This hollow shaft is the core of a snap-action rotor that throws switch blades. It turns on a fixed 25 mm axle.

- It runs between two thrust faces 322.4 mm apart. Distances below are from the left one.
- At each end is a bush of 28 mm outside diameter, 20 mm long, with a flange 35 mm across and 1.5 mm thick. Each flange needs 0.1 mm of play.
- It carries a cam at 16 to 26 mm (on half of the mechanisms) and a crank lever at 116 to 124 mm.
- A second lever at 304 to 312 mm and a stop cam at 312 to 322 mm have 41 mm hexagon bores. They go on last, from the right.
- A torsion spring surrounds it between the levers. Its bore closes to about 52 mm when wound.
- The stop cam halts the rotor with an estimated 10 kN at up to 97 mm radius.
- Dry gas, no upkeep. Annual quantity 160.

The 41 mm hexagon and the spring's bore leave little choice of diameter. The hexagon's corners measure 41 / cos 30° = 47.3 mm, so a 48 mm tube just contains them. The wound spring still clears it by 2 mm all round.

I turn it from S355, which also welds well to the left-hand lever and cam, and mill the hexagon on the last 16.9 mm. The spring, the second lever and the stop cam then slide on from that end.

The length is 319.2 mm: the 322.4 mm space less two flanges and their play. Each end has a 28 mm seat, 21 mm deep, with a 1.5 mm chamfer that clears the bend of the bush's flange. Between the seats the bore is 27 mm, so the tube rides on its bushes and never on the axle.

The hexagon over the bush seat is the weakest place. The stop puts 10 kN x 0.097 m = 970 N·m through it, about 92 MPa in shear.

The model, in OpenSCAD:

```openscad
// Rotor tube. The torsion spring's arbor. A flanged bush is pressed into each end; the second lever and the stop cam sit on its hexagon.
// z = 0 is the tube's left end, 1.6 mm to the right of the left thrust face; z runs to the right.

$fn = 96;

CHEEK_X = 225;
PLATE_T = 8;
CAM_T = 10;
TUBE_BORE = 28;
PLAY = 0.5;
ROTOR_D = 48;
ROTOR_HEX = 41;
LINK_X = 77.5;
LINK_T = 12;
LEVER_X = LINK_X + LINK_T + PLAY;
INDEX_X = LEVER_X + PLATE_T;
INPUT_X = INDEX_X + CAM_T + PLAY;
THRUST_T = 1.5;
END_PLAY = 0.1;
AXLE_SHOULDER = 1 - CHEEK_X;
TAIL_X = AXLE_SHOULDER + END_PLAY;
TUBE_X = TAIL_X + CAM_T + END_PLAY + THRUST_T;
TUBE_END = INPUT_X - END_PLAY - THRUST_T;
BUSH_L = 20;
eps = 0.01;

module rotor_tube_blank() {
    length = TUBE_END - TUBE_X;
    seat = TUBE_BORE / 2;
    skin = ROTOR_D / 2;
    end = [
        [seat - 0.5, BUSH_L + 1],
        [seat, BUSH_L + 1],
        [seat, THRUST_T],
        [seat + THRUST_T, 0],
        [skin - 0.5, 0],
        [skin, 0.5]
    ];
    rotate_extrude()
        polygon(concat(
            end,
            [for (i = [len(end) - 1 : -1 : 0]) [end[i][0], length - end[i][1]]]
        ));
}

module rotor_hexagon() {
    circle(r = (ROTOR_HEX / 2 - 0.03) / cos(30), $fn = 6);
}

difference() {
    rotor_tube_blank();
    translate([0, 0, LEVER_X - TUBE_X])
        linear_extrude(TUBE_END - LEVER_X + eps)
            difference() {
                circle(r = ROTOR_D);
                rotor_hexagon();
            }
}
```
